With a gearmotor of 0.64 kg off centre, a flooded pool robot sinks left side first; a float inside its left side cover, together with another in the lid, has to level it. In mm from the mid-plane (x), rearward from the front axle (y) and up from the pool floor (z), the space lies between the tub's wall at x 135 and the cover's inner face, which at z 150 runs from x 162 at y 105 to x 152 at y 225 and closes in toward the top; the cover's own floor bounds it below, at z 122 to 128. Two posts, 8.6 mm across at the tub and widening at 0.6° a side to about 9 mm at the cover, cross it along x at z 150, y 138 and 238, and a screw ear crosses at y 118 to 134 with its underside at z 168; the float goes in from the tub's side before the cover is fitted, must not soak up water, and is needed 60,000 times a year.

Lift comes from volume, so the block fills most of the space it is given. Closed-cell foam, foamed to shape in a shut mould, follows the curved cover in one step and takes up no water.

The flat inner face lies at x 135.6, just clear of the tub. The outer side follows the cover's skin with 1.2 mm of room, so foam that swells a little does not push the cover off. Only low at the front does it end flat, at x 165, up to about 8 mm short of the cover. In side view the block is 148 mm long and up to 47 mm high. Its underside, at z 129 to 131, stays 4 to 7 mm above the cover's floor, which leaves room for a little more lift. Its top stays at about z 167 at the front to pass under the screw ear, and rises to 178 behind it.

Two holes take the posts. They are about 0.4 mm smaller than the posts, so the foam grips them and the float stays in the cover during assembly without glue. Afterwards the tub's wall shuts it in.

The model, in FreeCAD:

```python
"""Side float."""

import math

import FreeCAD as App
import Part
from FreeCAD import Vector

WALL = 2.5
BIG = (4.2, 3.3, 4.5, 8.6)
SHELL_DOWELS = ((138, 150), (238, 150))
FLANK = {
    -15: ((112, 154), (134, 152), (152, 151), (168, 150), (184, 148), (200, 145)),
    45: ((112, 180), (134, 170), (152, 161), (166, 153), (180, 144), (194, 133)),
    105: ((110, 206), (130, 191), (146, 175), (160, 158), (174, 138), (187, 112)),
    165: ((104, 222), (126, 204), (143, 183), (157, 160), (168, 134), (176, 105)),
    225: ((94, 232), (117, 217), (136, 195), (149, 169), (157, 140), (161, 105)),
    285: ((82, 243), (107, 229), (127, 208), (139, 181), (145, 148), (148, 105)),
    345: ((70, 251), (95, 238), (113, 217), (124, 189), (130, 152), (133, 105)),
}


def tan(degrees):
    return math.tan(math.radians(degrees))


def grown(points, by):
    """A closed counterclockwise outline of corners (u, v, radius), moved outward."""
    ring = [Vector(u, v, 0) for u, v, _ in points]
    out = []
    for k, p in enumerate(ring):
        a = (p - ring[k - 1]).normalize()
        b = (ring[(k + 1) % len(ring)] - p).normalize()
        moved = p + Vector(a.y + b.y, -a.x - b.x, 0) * (by / (1 + a.dot(b)))
        r = points[k][2] + by * math.copysign(1, a.cross(b).z)
        out.append((moved.x, moved.y, max(r, 0.3)))
    return out


def outline(points, x, grow=0):
    """The wire of a closed outline (y, z, radius) with rounded corners, at x."""
    points = grown(points, grow)
    ring, corners = [Vector(x, y, z) for y, z, _ in points], []
    for k, p in enumerate(ring):
        r = points[k][2]
        a = (ring[k - 1] - p).normalize()
        b = (ring[(k + 1) % len(ring)] - p).normalize()
        half = a.getAngle(b) / 2
        reach = r / math.tan(half)
        middle = p + (a + b).normalize() * (r / math.sin(half) - r)
        corners.append((p + a * reach, middle, p + b * reach))
    edges = []
    for corner, following in zip(corners, corners[1:] + corners[:1]):
        edges.append(Part.Arc(*corner).toShape())
        edges.append(Part.makeLine(corner[-1], following[0]))
    return Part.Wire(edges)


def prism(points, start, end, draft):
    """An outline extruded along x from start to end; it has its size at start and narrows by the draft."""
    sections = [outline(points, start), outline(points, end, -(end - start) * tan(draft))]
    return Part.makeLoft(sections, True, True)


def peg(at, d, start, end, draft=0):
    """A round post or hole along x, d across at start."""
    length = end - start
    return Part.makeCone(d / 2, d / 2 - length * tan(draft), length, Vector(start, *at), Vector(1, 0, 0))


def spline(points, run):
    curve = Part.BSplineCurve()
    curve.interpolate(Points=points, Parameters=run)
    return curve.toShape()


def lofted(rows, axis, inset, foot):
    """A smooth body through rows of points across axis, set in by inset; foot gives the corners that close each section."""
    count, run, wires = len(rows[0]), [0.0], []
    for k in range(1, count):
        run.append(run[-1] + sum((row[k] - row[k - 1]).Length for row in rows) / len(rows))
    for i, row in enumerate(rows):
        curve, points = spline(row, run), []
        before, after = rows[max(i - 1, 0)], rows[min(i + 1, len(rows) - 1)]
        for k, p in enumerate(row):
            normal = curve.tangentAt(run[k]).cross(after[k] - before[k]).normalize()
            normal = normal - axis * normal.dot(axis)
            points.append(p - normal * (inset / normal.Length**2))
        back = [points[-1], *foot(points[-1], points[0]), points[0]]
        lines = [Part.makeLine(a, b) for a, b in zip(back, back[1:])]
        wires.append(Part.Wire([spline(points, run), *lines]))
    return Part.makeLoft(wires, True, False, False, 8)


def flank(inset=0):
    rows = [[Vector(x, y, z) for x, z in half] for y, half in FLANK.items()]
    return lofted(
        rows,
        Vector(0, 1, 0),
        inset,
        lambda a, b: [Vector(a.x, a.y, 90 - inset), Vector(40 - inset, a.y, 90 - inset), Vector(40 - inset, a.y, b.z)],
    )


SIDE_FLOAT_X = 135.6


def make_side_float():
    """Closed-cell foam in the left shell only: with the lid's float it bears the gearmotor, so that the robot sinks level"""
    trim = prism(
        [(108, 129, 4), (250, 131, 4), (256, 178, 8), (150, 174, 8), (136, 167.2, 8), (108, 167, 8)],
        SIDE_FLOAT_X, 165, 2,
    )
    trim = trim.common(flank(WALL + 1.2))
    trim = trim.cut([peg(at, BIG[3] - 0.5, 130, 180, -0.6) for at in SHELL_DOWELS])
    return trim.removeSplitter()


result = make_side_float()
Part.show(result)
```
